Eighteen of these sit side by side at the top of a water coil. Each takes the water from one upright tube to its neighbour.

Requirements:
- Joins two copper tubes that stand parallel, 31.75 mm apart.
- Both tubes end in a bell of 9.62 mm bore, 6 mm deep to its stop. The mouths are level.
- Neighbouring bends follow at 31.75 mm pitch and lie parallel.
- Carries treated water at 1.5 l/min, rated at 20.7 bar and proof-tested at 31 bar.
- The joints are made by hand with a torch, behind live servers once in use, so they must not leak.
- 21,600 a year.

Two parallel bells 31.75 mm apart fix the turn at a radius of 15.9 mm. Copper suits the tubes and the torch. An outside diameter of 9.52 mm leaves a 0.05 mm gap all round in the bell, narrow enough to draw the braze in.

The radius is only 1.7 diameters, so the tube is bent over a mandrel to keep it round. Bending stretches the outer wall by about 30%. I start with 0.6 mm, which leaves about 0.46 mm there; at 31 bar that is 3.1 × 4.16 / 0.46 = 28 MPa, comfortable even for copper softened by the torch.

Each leg has 8 mm of straight before the turn. Six go into the bell, and two stay outside, so that the curve never reaches the mouth and the gap is even all the way round.

The part in FreeCAD (millimetres):

```python
"""Return bend. +x is down, and x = 0 lies 20 mm below the mouths of the bells."""

import FreeCAD as App
import Part
from FreeCAD import Vector

PITCH = 31.75
TUBE_D = 9.52
BELL_MOUTH, BELL_L = 20, 6  # the mouths' height above x = 0, and the bells' depth
RETURN_WALL, RETURN_LEG = 0.6, 8


def u_rod(radius, start, turn, end):
    """A solid rod with two legs along x, joined by a half turn on the -x side."""
    x_dir = Vector(1, 0, 0)
    first_leg = Part.makeCylinder(radius, start - turn, Vector(turn, 0, 0), x_dir)
    second_leg = Part.makeCylinder(radius, end - turn, Vector(turn, PITCH, 0), x_dir)
    disc = Part.Face(Part.Wire(Part.makeCircle(radius, Vector(turn, 0, 0), x_dir)))
    bend = disc.revolve(Vector(turn, PITCH / 2, 0), Vector(0, 0, -1), 180)
    return bend.multiFuse([first_leg, second_leg])


def u_tube(wall, start, turn, end):
    """A tube that runs along x from start to turn, bends back one pitch toward +y, and runs to end."""
    outer = u_rod(TUBE_D / 2, start, turn, end)
    inner = u_rod(TUBE_D / 2 - wall, start, turn, end)
    return outer.cut(inner)


BELL_SEAT = BELL_L - BELL_MOUTH
RETURN_BEND = (RETURN_WALL, BELL_SEAT, BELL_SEAT - RETURN_LEG, BELL_SEAT)

result = u_tube(*RETURN_BEND)
Part.show(result)
```
